- The visible one of two links between a cabinet hinge's door cup and its arm. It also stops the door at full opening.
- Datum: origin on the cup pivot, x toward the arm pivot at x 19.6, z toward the link's back.
- Cup end: two 2.5 mm stubs, one from each wall, reaching in to y ±4.3. The walls are 12.7 mm apart.
- Arm end: a 2.5 mm rivet between sides 14 mm apart.
- A second link, 7.2 mm wide, moves through the middle.
- At full opening a 2.5 mm pin crosses at (5.5, 0.5). Flats on the cup meet the link from below at z 0.85, x 8 to 11, near both walls.
- With the door shut the cup's floor limits the back to z 5 beyond x 3; nearer the pivot the floor is open.
- Stop load: 900 N over both flats, with 640 N at the rivet.
- Annual quantity 3 million, in kitchen steam.

The second link needs the middle free, so this one is a channel: two sides for the pins and a back that ties them. I press it from 1.2 mm DC01, then case harden and nickel plate it, because the stop lands and pin holes are small and heavily loaded. Rivet bearing is 640 / (2 × 2.5 × 1.2) = 107 MPa.

It is 12.5 mm wide at the cup and flares to 13.8 mm at the arm. Each end has 0.2 mm of total side play, which guides the door along the pivots.

The sides' lower edges do two jobs. A waist at z 1.9 passes the crossing pin by about 0.2 mm, and lands at z 0.85 from x 8 to 11 meet the flats. The back is 4.6 mm high, under the 5 mm limit, and falls 4° to a knuckle rounded at 4 mm. A lip continues round the knuckle, with reliefs beside it so that it can be formed. Two shallow grooves are coined along the back.

The model, in CadQuery:

```python
"""Outer link."""

from math import cos, radians, sin, tan
import cadquery as cq

OUTER_L = 19.6
PIN_HOLE = 2.6
BEND_R = 0.7
OUTER_T, OUTER_TIP, OUTER_TOP, KNUCKLE_R, HUMP_ANGLE, HUMP_R = 1.2, 1, 4.6, 4, 4, 60  # its back falls from a hump to the knuckle
OUTER_NARROW, OUTER_WIDE, FLARE_X, FLARE_R = 12.5, 13.8, (11, 15), 10
LIP_W, LIP_END, LIP_RELIEF = 10, 28, 1
OUTER_EAR_R, WAIST_Z, WAIST_X = 2.7, 1.9, (4, 6.8)  # the waist passes the cup's wire
STOP_Z, STOP_X = 0.85, (8, 11)  # the lands that meet two coined flats on the cup's rim at full opening
GROOVE_X, GROOVE_Y, GROOVE_DEPTH = (4, 15.5), 2.6, 0.35


def polar(start, length, angle):
    return start[0] + length * cos(radians(angle)), start[1] + length * sin(radians(angle))


def both_sides(half):
    """Corners (x, y, ...) of an outline that is symmetric about y = 0."""
    return [(x, -y, *rest) for x, y, *rest in half] + half[::-1]


def outline(corners):
    points = [c[:2] for c in corners]
    sketch = cq.Sketch().polygon(points + points[:1])
    for x, y, radius in corners:
        if radius:
            sketch = sketch.reset().vertices(cq.selectors.NearestToPointSelector((x, y, 0))).fillet(radius)
    return sketch.reset()


def outer_link_form(o):
    narrow, wide, top, knuckle = OUTER_NARROW / 2 - o, OUTER_WIDE / 2 - o, OUTER_TOP - o, KNUCKLE_R - o
    corner = (OUTER_L + knuckle, knuckle * tan(radians(45 - HUMP_ANGLE / 2)))
    hump = corner[0] - (top - corner[1]) / tan(radians(HUMP_ANGLE))
    plan = outline(both_sides([(-8, narrow, 0), (FLARE_X[0], narrow, FLARE_R), (FLARE_X[1], wide, FLARE_R), (OUTER_L + 8, wide, 0)]))
    side = outline([(-8, -8, 0), (corner[0], -8, 0), (*corner, knuckle), (hump, top, HUMP_R), (-8, top, 0)])
    form = (
        cq.Workplane("XY", origin=(0, 0, -8))
        .placeSketch(plan)
        .extrude(16)
        .intersect(cq.Workplane("XZ", origin=(0, OUTER_WIDE, 0)).placeSketch(side).extrude(2 * OUTER_WIDE))
        .faces(">Z")
        .edges("|X")
        .fillet(BEND_R + OUTER_T - o)
    )
    if not o:
        # coined grooves
        tangent = HUMP_R * tan(radians(HUMP_ANGLE / 2))
        for y in (-GROOVE_Y, GROOVE_Y):
            path = (
                cq.Workplane("XZ", origin=(0, y, 0))
                .moveTo(GROOVE_X[0], top)
                .lineTo(hump - tangent, top)
                .tangentArcPoint(polar((hump, top), tangent, -HUMP_ANGLE), relative=False)
                .lineTo(*polar((hump, top), GROOVE_X[1] - hump, -HUMP_ANGLE))
                .wire()
            )
            groove = (
                cq.Workplane("YZ", origin=(GROOVE_X[0], y, top))
                .polyline([(0, -GROOVE_DEPTH), (2 * GROOVE_DEPTH, GROOVE_DEPTH), (-2 * GROOVE_DEPTH, GROOVE_DEPTH)])
                .close()
                .sweep(path)
            )
            form = form.cut(groove)
    return form


r, relief = OUTER_EAR_R, (OUTER_WIDE - LIP_W) / 2 - OUTER_T
stub, rivet = (0, 0), (OUTER_L, 0)
lip = polar(rivet, 8, LIP_END)
profile = (
    outline([(OUTER_TIP, 8, 0), (OUTER_TIP, 0, 0), (*polar(stub, r, -25), 0), *[(x, WAIST_Z, 1) for x in WAIST_X], *[(x, STOP_Z, 1) for x in STOP_X],
             (*polar(rivet, r, 245), 0), (*rivet, 0), (*lip, 0), (lip[0], 8, 0)])
    .push([stub, rivet])
    .circle(r)
    .clean()
    .circle(PIN_HOLE / 2, mode="s")
    .reset()
)
reliefs = (
    cq.Workplane("XY", origin=(OUTER_L - LIP_RELIEF + 4, 0, -8))
    .rarray(1, LIP_W + relief, 1, 2)
    .slot2D(8, relief)
    .extrude(16)
)
link = (
    outer_link_form(0)
    .cut(outer_link_form(OUTER_T))
    .intersect(cq.Workplane("XZ", origin=(0, OUTER_WIDE, 0)).placeSketch(profile).extrude(2 * OUTER_WIDE))
    .cut(reliefs)
)

result = link
```
